Where the lead leaves a small servo, we want one piece that keeps dust out, holds the lead against a tug and saves it from a sharp bend.

The lead is three cores side by side, each 1.4 mm across. The end wall is 1.15 mm thick. Its opening is 5.9 mm wide at the top, narrows by 3° a side, and is 3.0 mm high. It is a notch: the upper half of the case closes it from above when the screws are driven, so the piece is laid in with the lead already threaded. Inside, a circuit board's edge lies 1.35 mm behind the wall. Outside, there are 7 mm before the piece would stand beyond the mounting tabs.

Expect grease, damp and -20 to 60 °C. One per servo, 500,000 a year.

Gripping the lead without a clamp means letting the case do it, so the piece is soft: NBR, which stands grease, moulded in a shut tool with a slide for the cores' slot.

The neck is 3.3 mm high in a 3.0 mm opening. There is 0.95 mm of rubber above and below the slot, so closing the case squeezes it by 0.3 / 1.9 = 16% onto the cores. The slot is 4.2 x 1.4 mm, the size of the three cores.

Flanges on both sides of the 1.3 mm neck keep it in the wall and cover the gap. The inner one is wider, 8.0 mm, because it takes the tug; at 1.0 mm thick it clears the board. The outer one is 6.5 x 3.8 mm.

Outside, a snout tapers to 5.8 mm from the wall and spreads the bend of the lead. Its end is rounded by 0.25 mm.

CAD program (CadQuery, mm):

```python
"""Grommet. Built along x, with z up; the three cores lie side by side in its slot."""

import cadquery as cq

EDGE_R = 0.25
CORE_D = 1.4
FLANGE_W, FLANGE_H, FLANGE_T = 6.5, 3.8, 1.2
SNOUT_W, SNOUT_H, SNOUT_L = 6.1, 3.3, 5.8
NECK_W, NECK_H, NECK_L, INNER_FLANGE_W, INNER_FLANGE_T = 6.0, 3.3, 1.3, 8.0, 1.0

grommet = (
    cq.Workplane("YZ", origin=(FLANGE_T, 0, 0))
    .placeSketch(cq.Sketch().rect(SNOUT_W, SNOUT_H).vertices().fillet(0.6))
    .extrude(SNOUT_L - FLANGE_T, taper=2)
    .faces(">X")
    .edges()
    .fillet(EDGE_R)
)

for x0, length, width, high, radius in (
    (0, FLANGE_T, FLANGE_W, FLANGE_H, 0.5),
    (-NECK_L, NECK_L, NECK_W, NECK_H, 0.1),
    (-NECK_L - INNER_FLANGE_T, INNER_FLANGE_T, INNER_FLANGE_W, FLANGE_H, 0.5),
):
    grommet = grommet.union(
        cq.Workplane("YZ", origin=(x0, 0, 0))
        .placeSketch(cq.Sketch().rect(width, high).vertices().fillet(radius))
        .extrude(length)
    )

slot = cq.Workplane("YZ").slot2D(3 * CORE_D, CORE_D).extrude(SNOUT_L, both=True)

result = grommet.cut(slot)
```
